An unmanned aeroplane comes down by parachute on two front legs and its rear belly. This piece fills the space between the belly and a 25 mm foam pad, which will be cut to the outline you choose. Take x aft and z up from the fuselage seam. The belly lies at z -116.6 at x 1254, -117.0 at x 1310 and -108 at x 1365; across, it is nearly flat for 25 mm either side of the middle. The ground is a plane that passes z -150.2 at x 1318 and rises 13° towards the tail. Landing loads the pad with about 2 kN, and the foam should see no more than 0.5 MPa. Wet grass, stones and sun are normal. One per aircraft, 20 a year.

The foam sets the outline. An ellipse of 110 x 50 mm has 4,320 mm², so 2 kN presses with 0.46 MPa. It has no corners to catch on grass.

The lower face is flat and parallel to the ground, so the whole pad lands at once. The upper face copies the belly with 0.12 mm for glue. Ground and belly are not parallel, which makes the piece a wedge: about 22 mm thick in front, 9 in the middle and 5.5 behind.

That shape, curved above and tilted below, is printed in PA12 powder; carving or moulding it for twenty aircraft would cost more effort than it saves. It is solid, since it works only in compression and is small. It is painted with the fuselage.

The part in FreeCAD (millimetres):

```python
"""Skid. Seats the pad under the belly.

Drawn from the ground: the origin is the aircraft's x 1318, z -150.2; x runs aft along the ground, 13° to the aircraft's x, and z points up, square to the ground.
"""

import math
import FreeCAD as App
import Part
from FreeCAD import Vector

PITCH = 13
GLUE = 0.12  # bond line
FUSELAGE = [
    (230, 64, 124, 58, 108),
    (330, 65, 126, 58, 113),
    (450, 65, 127, 58, 115),
    (900, 65, 127, 58, 115),
    (1215, 64, 119, 58, 115),
    (1290, 62, 114, 58, 118),
    (1390, 57, 105, 58, 103),
    (1490, 53, 94, 58, 75),
    (1620, 50, 78, 58, 48),
    (1706, 48, 67, 58, 34),
    (1782, 32, 55, 50, 20),
]
FULLNESS = 2.6  # of the belly's section; 2 is an ellipse
DRAFT = 3
SKID_X, SKID, SKID_PAD, SKID_DROP = 1318, (110, 50), 25, 34  # the pad gives 19 at about 2 kN, and so takes the rear's 37 J of a landing


def sin(angle):
    return math.sin(math.radians(angle))


def cos(angle):
    return math.cos(math.radians(angle))


def tan(angle):
    return math.tan(math.radians(angle))


def station(x):
    """Flat, half width, top and depth at x, on smooth curves through the rows that never overshoot them."""
    rates = [[(v - u) / (b[0] - a[0]) for u, v in zip(a[1:], b[1:])] for a, b in zip(FUSELAGE, FUSELAGE[1:])]
    slopes = [rates[0], *([2 * p * q / (p + q) if p * q > 0 else 0 for p, q in zip(a, b)] for a, b in zip(rates, rates[1:])), rates[-1]]
    k = min(max(sum(row[0] <= x for row in FUSELAGE) - 1, 0), len(rates) - 1)
    h = FUSELAGE[k + 1][0] - FUSELAGE[k][0]
    t = (x - FUSELAGE[k][0]) / h
    return [(1 + 2 * t) * (1 - t) ** 2 * a + t * (1 - t) ** 2 * h * p + t * t * (3 - 2 * t) * b + t * t * (t - 1) * h * q
            for a, b, p, q in zip(FUSELAGE[k][1:], FUSELAGE[k + 1][1:], slopes[k], slopes[k + 1])]


def spline(points):
    """A smooth edge through the points, evenly spaced in parameter."""
    curve = Part.BSplineCurve()
    curve.interpolate(Points=points, Parameters=[float(k) for k in range(len(points))])
    return curve.toShape()


def arch(x, sizes, way, inset=0.0):
    """The upper (way 1) or lower (-1) outline at x, from the left seam to the right one."""
    flat, half, top, depth = sizes
    half, top, depth = half - inset, top - inset, depth - inset
    if way < 0:
        radius = lambda a: (abs(cos(a)) ** FULLNESS + abs(sin(a)) ** FULLNESS) ** (-1 / FULLNESS)
        shares = [(radius(a) * cos(a), radius(a) * sin(a)) for a in range(0, 181, 10)]
        return [spline([Vector(x, -u * (half - v * depth * tan(DRAFT)), -v * depth) for u, v in shares])]
    shoulder = [(flat + (half - flat) * cos(a), top * sin(a)) for a in range(0, 91, 10)]
    left, right = [Vector(x, -y, z) for y, z in shoulder], [Vector(x, y, z) for y, z in shoulder[::-1]]
    return [spline(left), Part.LineSegment(left[-1], right[0]).toShape(), spline(right)]


def steps(start, end, step=16):
    count = max(round((end - start) / step), 2)
    return [start + (end - start) * k / count for k in range(count + 1)]


def ring(x, sizes, inset):
    """The whole outline at x."""
    return Part.Wire([*arch(x, sizes, 1, inset), *arch(x, sizes, -1, inset)])


def body(start, end, inset):
    """A length of the whole fuselage, solid, shrunk by inset."""
    return Part.makeLoft([ring(x, station(x), inset) for x in steps(start, end)], True, False, False, 8)


SOLE = App.Placement(Vector(SKID_X, 0, -station(SKID_X)[3] - SKID_DROP), App.Rotation(Vector(0, 1, 0), -PITCH))

outline = Part.Ellipse(Vector(0, 0, SKID_PAD), SKID[0] / 2, SKID[1] / 2).toShape()
skid = Part.Face(Part.Wire([outline])).extrude(Vector(0, 0, SKID_PAD))
skid = skid.cut(body(SKID_X - 80, SKID_X + 80, -GLUE).transformed(SOLE.inverse().toMatrix()))

result = skid
Part.show(result)
```
